The spindle carries a robot arm's turning deck in a crossed roller bearing, and lets the arm's cables rise through its middle.

On the swing axis, with heights from the counter:

- Bearing bore 60 mm, inner ring from 9 to 22 mm; the ring's outside is about 69.6 mm.
- A loose sleeve round the spindle fills 22 to 40 mm, between bearing and deck.
- The deck has a 60 mm recess with its floor at 42 mm, and six M4 screws on a 49 mm circle, the first at 55°. They reach down to 32 mm.
- A fixed cable holder, 35 mm across, stands inside up to 14 mm. Its mast goes on up to 39 mm, and stays within 16.3 mm of the axis.
- The fixed base plate's top is at 5 mm.
- Load: 15 N·m tipping, about 90 N of weight, and about 280 N sideways from the drive. Its 16 N·m act on the deck itself, through a pinion that rolls on a fixed gear 61.2 mm from the axis, and don't twist the spindle.

Sixty are needed a year.

The screws should clamp deck, sleeve and bearing ring into one stack. So the spindle ends at 41.8 mm, 0.2 mm short of the recess floor: the screws then pull on the sleeve and not on the spindle's end.

At the bottom, a 68 mm flange, 2.5 mm thick, catches the inner ring without touching the rollers' outer ring. It stays 1.5 mm above the plate.

The 38 mm bore clears the cable holder by 1.5 mm all round and leaves an 11 mm wall. The M4 threads lie in the middle of that wall, with 3.5 mm on either side, and are 12 mm deep because aluminium threads need length. Tipping at 15 N·m asks only 15 / 0.0245 / 3 = 204 N of the screw that is pulled hardest, and the drive's side force 280 / 6 = 47 N of each.

Aluminium is strong enough here and quick to turn. Shank and flange face are turned in one chucking, so the bearing sits square.

The part in build123d (millimetres):

```python
"""Spindle."""

import math
from build123d import *

def polar(radius, angle, about=(0, 0)):
    return (about[0] + radius * math.cos(math.radians(angle)), about[1] + radius * math.sin(math.radians(angle)))


def bolt_circle(diameter, count, start=0, about=(0, 0)):
    return [polar(diameter / 2, start + 360 * k / count, about) for k in range(count)]


PITCH = {3: 0.5, 4: 0.7, 5: 0.8}
BEARINGS = {"698": (8, 19, 6), "6900": (10, 22, 6), "F6802": (15, 24, 5), "6803": (17, 26, 5), "6808": (40, 52, 7), "6808NR": (40, 52, 7), "RB6013": (60, 90, 13)}
LEAD_IN = 0.5
CLAMP_GAP = 0.2  # the spindle ends this short of the floor of the deck's recess, so that the screws clamp the bearing ring
SLEW_Z = 9
SPINDLE_BORE = 38
SPINDLE_FLANGE = 68
DECK_Z = 40
DECK_RECESS = 2
SPINDLE_TOP = DECK_Z + DECK_RECESS - CLAMP_GAP
SPINDLE_BOLTS, SPINDLE_THREAD = bolt_circle(49, 6, 55), 12


def polygon(points, plane=Plane.XY):
    if sum(a[0] * b[1] - a[1] * b[0] for a, b in zip(points, points[1:] + points[:1])) < 0:
        points = points[::-1]
    with BuildSketch(plane) as outline:
        Polygon(*points, align=None)
    return outline.sketch


def turn(profile, mode=Mode.ADD):
    """Revolves a profile of (radius, z) about Z."""
    revolve(polygon(profile, Plane.XZ), Axis.Z, mode=mode)


def rounds(points, diameter, z0, z1, mode=Mode.ADD, plane=Plane.XY):
    with Locations(plane.offset((z0 + z1) / 2)), Locations(*points):
        Cylinder(diameter / 2, abs(z1 - z0), mode=mode)


def holes(points, diameter, z0, z1, plane=Plane.XY):
    rounds(points, diameter, z0, z1, Mode.SUBTRACT, plane)


def tapped(points, size, mouth, depth, plane=Plane.XY):
    """Blind threads, drilled three pitches deeper."""
    holes(points, size, mouth, mouth + depth, plane)
    holes(points, size - PITCH[size], mouth, mouth + depth + math.copysign(3 * PITCH[size], depth), plane)


shank, top = BEARINGS["RB6013"][0] / 2, SPINDLE_TOP
with BuildPart() as spindle:
    turn([(SPINDLE_BORE / 2, SLEW_Z - 2.5), (SPINDLE_FLANGE / 2, SLEW_Z - 2.5), (SPINDLE_FLANGE / 2, SLEW_Z), (shank, SLEW_Z), (shank, top), (SPINDLE_BORE / 2, top)])
    chamfer(spindle.edges().group_by(Axis.Z)[-1], LEAD_IN)
    tapped(SPINDLE_BOLTS, 4, top, -SPINDLE_THREAD)

result = spindle.part
```
